Fixed socket for the plug-in surge module of a rack power unit; 20,000 a year. Datum: centre of the housing's outer face, x along, y across, depths inward, mm.

- Housing: 60 long; lips 37 apart to 1.8 deep, grooves 40.8 wide to 4.2, ledges 37 apart below; lined metal at 42.8.
- Module: flange 2 thick, flush; box 42.2 x 33.2 to 10.2 deep; guide 22 x 7 at x 5, to 28; blades 4 x 2 at x -14.5, y 0 and ±7.5, tips at 21.6, earth 24.6.
- Its M3 screws, x ±25.4, reach 12 deep into inserts 4 long, 4 across. Clips 4.5 across sit on them 6.5 to 7 deep.
- Contacts 14.1 high, with 11 mm tails, stand on a separate cap. About its blade each needs x -4.6 to 2.9, y ±2.3.

Contacts stay 5 mm behind touched faces, module out. Push 100 N. V-0, 125 °C ball pressure.

With the module out, a hand can reach into this part, so the contacts' depth sets the layout. I mould it in PC V0, which passes the ball pressure test.

A 59.9 x 40 x 2 mm plate runs in the grooves under the module's flange. The well, 43 x 34 mm, ends 10.4 mm below the housing's face and clears the box by 0.4 mm a side. Its floor has funnelled slots of 5.2 x 2.5 mm for the blades. Behind them, ribs stop the contacts' tips 5.2 mm below the floor.

The contact pockets stand in a tower that is open at the back, so the contacts go in with their cap. A 0.3 mm ridge on its end melts to weld the cap on.

The guide's socket is blind and ends 28.5 mm below the housing's face. It has 0.2 mm of play, and being off centre it keys the module.

Each screw hole is 5.2 mm wide down to 8 mm, so the clip can travel, then narrows to seat the insert from 8 to 12 mm deep. With its draft this seat is 3.64 mm wide at the top and 3.57 mm at the bottom, so the hot insert melts its way in and its 4 mm knurl bites about 0.2 mm a side. In a seat 4.02 to 3.95 mm wide it would bite 0.03 mm a side at most, and the screws could pull it out.

The part in CadQuery (millimetres):

```python
"""Surge dock."""

import cadquery as cq

FACE_T = 2
PLAY = 0.1
TONGUE_W, TONGUE_T, THIN, DRAFT = 40, 2, 1.6, 0.5
WELD = 0.3
BACK = -FACE_T - TONGUE_T
SURGE_L = 60
C13_SLOT = (5.2, 2.5)  # IEC 60320 sheet F, for pins 4 x 2
LEAF_T, LEAF_R, LEAF_W, LEAF_H = 0.61, 1.25, 4.6, 14
NOSE = 5.2  # from a face that is touched to the contacts: reinforced insulation, 4 through air and 5 along the wall
ROOF, CUP_WALL = 2.5, 1.3  # walls before the pockets and round the recess
ROOT_R = 1
FLARE_GAP = 2.7
SET_OFF, POCKET_PLAY = 0.6, 0.3  # a contact stands beside its pin's centre, to leave room for its bend
SCREW_X = 25.4
WELL_Z = -10.4
WELL = (43, 34)
DOCK_PINS = [(-14.5, y) for y in (-7.5, 0, 7.5)]
GUIDE, GUIDE_X, GUIDE_Z, GUIDE_PLAY = (22, 7), 5, -28, 0.2  # enters the dock ahead of the blades, and keys the module
TOWER = (10.8, 24)
FUNNEL = 0.4
SCREW_L = 12
INSERT_L = 4  # shorter than the screw's thread, so that the clip stays clear of it and the head clamps the flange
INSERT_Z = INSERT_L - SCREW_L
DOCK_SEAT = WELL_Z - NOSE - POCKET_PLAY - WELD - LEAF_H
SOCKET_Z, INSERT_END = GUIDE_Z - 0.5, -SCREW_L - 1.5
SPINE = ROOT_R + LEAF_R + LEAF_T
TOWER_X = DOCK_PINS[0][0] + SET_OFF - SPINE / 2
SCREWS = [(-SCREW_X, 0), (SCREW_X, 0)]


def level(z):
    return cq.Workplane("XY", origin=(0, 0, z))


def grown(size, by):
    return size[0] + 2 * by, size[1] + 2 * by


def rounded(size, radius):
    return cq.Sketch().rect(*size).vertices().fillet(radius).reset()


def extrude_drafted(sketch, start, amount, angle=DRAFT, radius=0, at=((0, 0),)):
    """Extrudes the sketch up or down, its sides leaning in by the draft angle and its far edge rounded."""
    prism = (
        level(start)
        .pushPoints(list(at))
        .placeSketch(sketch)
        .extrude(amount, combine=False, taper=angle)
    )
    if radius:
        prism = prism.faces("<Z" if amount < 0 else ">Z").edges().fillet(radius)
    return prism


def weld_ridge(size, radius, start, way, at):
    """Energy director, drawn standing: the weld melts it, and closes the seam by its height."""
    outer = rounded(grown(size, -0.35), radius - 0.35)
    inner = rounded(grown(size, -1.05), radius - 1.05)
    return extrude_drafted(outer, start, way * WELD, 35, at=at).cut(
        extrude_drafted(inner, start, way * WELD, -35, at=at)
    )


def stands(pins):
    """Where the contacts stand that take these pins."""
    return [(x + SET_OFF, y) for x, y in pins]


def pocket():
    """Room for one contact, with its leaves spread."""
    return (
        cq.Sketch()
        .push([(-SPINE / 2, 0)])
        .rect(LEAF_W + SPINE + 2 * POCKET_PLAY, FLARE_GAP + 2 * LEAF_T + 1.4)
        .reset()
        .vertices("<X")
        .fillet(2.4)
        .reset()
        .vertices(">X")
        .fillet(0.4)
        .reset()
    )


def tip_stops(pins):
    """Ribs under the pockets' roofs, which keep the leaves' tips back from the face when a plug drags at them."""
    dy = (FLARE_GAP + 1.6) / 2
    return (
        level(WELL_Z - ROOF)
        .pushPoints([(x, y + side * dy) for x, y in stands(pins) for side in (-1, 1)])
        .rect(1.2, 1.6)
        .extrude(ROOF - NOSE)
    )


def guide(grow=0):
    return rounded(grown(GUIDE, grow), 2.4 + grow)


floor = WELL_Z - THIN
guide_at = [(GUIDE_X, 0)]
tower_at = [(TOWER_X, 0)]

dock = level(-FACE_T).box(SURGE_L - PLAY, TONGUE_W, TONGUE_T).translate((0, 0, -TONGUE_T / 2))
dock = dock.union(extrude_drafted(rounded(grown(WELL, CUP_WALL), 3.5), BACK, floor - BACK, 1, 1.5))
dock = dock.union(extrude_drafted(cq.Sketch().circle(4), BACK, INSERT_END - THIN - BACK, at=SCREWS))
dock = dock.union(
    extrude_drafted(guide(GUIDE_PLAY + CUP_WALL), floor, SOCKET_Z - THIN - floor, radius=1.5, at=guide_at)
)
dock = dock.union(extrude_drafted(rounded(TOWER, 2), floor, DOCK_SEAT + WELD - floor, at=tower_at))
dock = dock.union(weld_ridge(TOWER, 2, DOCK_SEAT + WELD, -1, tower_at))

dock = dock.cut(extrude_drafted(rounded(WELL, 2.2), -FACE_T, WELL_Z + FACE_T, 1, 0.5))
dock = dock.cut(extrude_drafted(pocket(), DOCK_SEAT, WELL_Z - ROOF - DOCK_SEAT, at=stands(DOCK_PINS)))
dock = dock.union(tip_stops(DOCK_PINS))

for wider, depth, angle in ((0, ROOF, DRAFT), (FUNNEL, 1.2, 22)):  # slots for the blades, and their funnels
    slot = cq.Sketch().rect(*grown(C13_SLOT, wider))
    dock = dock.cut(extrude_drafted(slot, WELL_Z, -depth, angle, at=DOCK_PINS))
for wider, depth, angle in ((0, WELL_Z - SOCKET_Z, DRAFT), (0.8, 1.2, 40)):  # blind socket for the guide, and its mouth
    dock = dock.cut(extrude_drafted(guide(GUIDE_PLAY + wider), WELL_Z, -depth, angle, at=guide_at))
for radius, bottom in ((2.6, INSERT_Z), (1.87, INSERT_END)):  # the retainer's way up and down, seat the hot insert melts into
    dock = dock.cut(extrude_drafted(cq.Sketch().circle(radius), -FACE_T, bottom + FACE_T, at=SCREWS))

result = dock
```
